- Carries one rotor of a spraying drone from the body to a folding hinge. 24,000 a year.
- Datum: body centre; x runs outboard along the arm.
- Body end: seats for an eight-sided bar, 40 mm across flats, with a flat on top. They support it from below at x = 93, 104 and 189 and hold it down as far out as x = 183. A wall at x = 88.5 stops it.
- An M3 screw enters from above at x = 122 to keep it from sliding out.
- Hinge end: a socket from x = 312 to its floor at x = 378. 4 mm rivets enter top, bottom and both sides at x = 329 and 363.5. A 12 mm hose passage crosses top and bottom at x = 346.5.
- Motor leads and their plugs pass through inside.
- Load: 150 N upward at x = 824. Wet with crop chemicals.

The seats fix the outside, so what remains is wall, alloy and length. A hollow 6063-T6 extrusion gives the eight sides directly and leaves 37.8 mm inside for the plugs. It is sawn to 289.4 mm, drilled in a jig and anodised against the spray.

With a 1.1 mm wall the section modulus is about 1,400 mm³. Bending peaks at the clamp's edge: 150 × (824 − 183) = 96 N m, or 69 MPa. At the 12 mm holes the net section would see 79 MPa if the socket took no share. Yield is about 170 MPa.

The stop screw's 3.6 mm hole goes through the top wall only. At x = 122 the moment has dropped to about a third of its peak. No hole lies at the clamp's outer edge.

The weak spot is local: the thin wall pressing on the innermost seat at peak thrust, which needs a test.

The model, in build123d:

```python
"""Inner arm."""

from math import cos, radians, sin
from build123d import *

HINGE_X = 389
SERVICE_HOLE = 12
STOP_SCREW_X = 122
STOP_HOLE = 3.6
ARM_AF, ARM_WALL, ARM_CORNER, ARM_ROOT = 40, 1.1, 4, 88.6
SOCKET_FLOOR = -11
RIVETS_X = (-60, -25.5)
RIVET_D = 4
PLUG_X = -42.5


def polar(radius, angle):
    return radius * cos(radians(angle)), radius * sin(radians(angle))


def octagon(across):
    return [polar(across / 2 / cos(radians(22.5)), 22.5 + 45 * k) for k in range(8)]


def outline(points, radius=0):
    """A polygon sketch, with rounded corners if a radius is given."""
    area = sum(a[0] * b[1] - b[0] * a[1] for a, b in zip(points, points[1:] + points[:1]))
    face = Face(Wire.make_polygon(points if area > 0 else points[::-1]))
    return face.fillet_2d(radius, face.vertices()) if radius else face


def station(x):
    return Plane.YZ.offset(x)


SIDES = (0, 90, 180, 270)

skin, bore = octagon(ARM_AF), octagon(ARM_AF - 2 * ARM_WALL)
with BuildPart() as arm:
    with BuildSketch(station(ARM_ROOT)):
        add(outline(skin, ARM_CORNER))
        add(outline(bore, ARM_CORNER - ARM_WALL), mode=Mode.SUBTRACT)
    extrude(amount=HINGE_X + SOCKET_FLOOR - ARM_ROOT)
    with Locations((STOP_SCREW_X, 0, ARM_AF / 2)):  # for the screw that keeps it from sliding out, where it bends little
        Hole(STOP_HOLE / 2, 2 * ARM_WALL)
    with Locations((HINGE_X + PLUG_X, 0)):
        Hole(SERVICE_HOLE / 2)
    with Locations(*[Pos(HINGE_X + x, 0) * Rot(angle, 0, 0) for x in RIVETS_X for angle in SIDES[:2]]):
        Hole((RIVET_D + 0.1) / 2)

result = arm.part
```
